- Links the moving end of a drag chain to a lift's slider, so that the cables follow the mast over 750 mm.
- Datum: on the slider bar's outer side face, at mid-height, in the plane of the mast's front wall.
- Slider bar: 159 mm high. The side face reaches 22 mm forward of the datum. M3 threads 15 mm forward and 15 mm above and below, 6 mm deep.
- Chain end: 48 mm wide and 30 high. It bears rearward of the datum plane, centred 62 mm outward, with M3 threads 9 mm above and below its centre.
- The mast's wall lies directly behind the datum plane, out to 15.5 mm.
- Load: chain and cables weigh about 0.5 kg; allow 20 N in any direction.
- Needed: 120 a year, for indoor use.

The two faces to be joined stand at a right angle, so one bend does it. I cut the bracket from 3 mm steel sheet and zinc-plate it.

The short leg, 21 mm, lies on the bar's side. The long one reaches 86 mm out, to the chain end's far edge, so the whole connector is backed. It lies in front of the datum plane, where it passes the mast's wall.

Both legs are 50 mm high. That takes the bar's threads, 30 mm apart, with 10 mm to the edges.

The weak direction is front to back: 20 N x 59 mm on a 50 x 3 mm section gives 1,180 / 75 = 16 MPa and less than 0.1 mm of bending. The chain's loop therefore keeps its place.

All four holes are 3.4 mm clearance holes, as the threads are in the neighbours.

The model, in build123d:

```python
"""Chain bracket."""

from functools import cache
from build123d import *

STROKE = 750  # of each lift stage
SHEET = 3  # bent brackets; also their inside radius
RAIL_X = 70
BAR_W, BAR_H, BAR_Z = 34, 159, 282
CHAIN_T = 18
CHAIN_HOLES = 18
CHAIN_W = 48
CHAIN_R = 60
CHAIN_OFF = 62
CHAIN_X = RAIL_X + BAR_W / 2 + CHAIN_OFF
MINI_CHAIN_R = 55
MINI_CHAIN_Y = 146
MINI_CHAIN_Z = 405
CHAIN_ARM_FOOT = 24
MAST_Y = 50
MAST_W = 205
RIB_X = 38
RIB_Y = 58
HOOD_T = 1.5
MINI_TOP = 13
CARRIAGE_Z = 375
CLEAR = {3: 3.4, 4: 4.5, 5: 5.5, 6: 6.6, 8: 9}
UP = (0, 0, 1)
DOWN = (0, 0, -1)
BEHIND = (0, 1, 0)
LEFT = (1, 0, 0)
RIGHT = (-1, 0, 0)
UNDER = (Align.CENTER, Align.CENTER, Align.MAX)
BOTH = (-1, 1)
CUT = Mode.SUBTRACT


def facing(way, points):
    """Places whose z points that way; on an upright face their y points up."""
    across = LEFT if way in (UP, DOWN) else Vector(UP).cross(Vector(way))
    return [Plane(p, x_dir=across, z_dir=way).location for p in points]


def upright(way, y, points):
    return facing(way, [(x, y, z) for x, z in points])


def abeam(way, x, points):
    return facing(way, [(x, y, z) for y, z in points])


def local(origin, places):
    return [origin.inverse() * place for place in places]


CARRIAGE_AT = Pos(-RIB_X, RIB_Y + MINI_TOP, CARRIAGE_Z)
CHAIN_AT = Pos(RAIL_X + BAR_W / 2, MAST_Y, BAR_Z + BAR_H / 2)
CHAIN_ARM_AT = Pos(MAST_W / 2 - CHAIN_T - 2 * MINI_CHAIN_R, CARRIAGE_AT.position.Y + SHEET, CARRIAGE_Z)
CHAIN_ENDS = [Pos(0, -2 * CHAIN_R * fast, STROKE / 2 * fast) * upright(BEHIND, MAST_Y, [(CHAIN_X, CHAIN_AT.position.Z)])[0] for fast in (1, 0)]  # fixed, moving
CHAIN_ENDS += abeam(RIGHT, MAST_W / 2, [(MINI_CHAIN_Y, MINI_CHAIN_Z + STROKE / 2)]) + abeam(LEFT, CHAIN_ARM_AT.position.X, [(MINI_CHAIN_Y, MINI_CHAIN_Z)])
CHAIN_SCREWS = [CHAIN_AT * Pos(SHEET, -15, s * 15) * Rot(0, 90, 0) for s in BOTH]
CHAIN_SCREWS += [CHAIN_ARM_AT * Pos(CHAIN_ARM_FOOT - 8, SHEET, s * 12) * Rot(-90, 0, 0) for s in BOTH]
CHAIN_END_SCREWS = [end * Rot(0, 180, 0) * Pos(0, s * CHAIN_HOLES / 2, t) for end, t in zip(CHAIN_ENDS, (SHEET, SHEET, HOOD_T, SHEET)) for s in BOTH]


def bore(d, depth):
    Cylinder(d / 2, depth, align=UNDER, mode=CUT)


def holes(origin, places, d, depth):
    with Locations(*local(origin, places)):
        bore(d, depth)


def bent(plane, points, t=SHEET, r=SHEET):
    """The section of a bent sheet, from the corners of its middle line."""
    with BuildSketch(plane) as section:
        with BuildLine() as middle:
            FilletPolyline(*points, radius=r + t / 2)
        trace(middle.line, line_width=t)
    return section.sketch


@cache
def make_chain_bracket():
    t = SHEET / 2
    with BuildPart() as bracket:
        extrude(bent(Plane.XY, [(t, -21), (t, -t), (CHAIN_OFF + CHAIN_W / 2, -t)]), amount=25, both=True)
        holes(CHAIN_AT, CHAIN_SCREWS[:2], CLEAR[3], SHEET)
        holes(CHAIN_AT, CHAIN_END_SCREWS[2:4], CLEAR[3], SHEET)
    return bracket.part


result = make_chain_bracket()
```
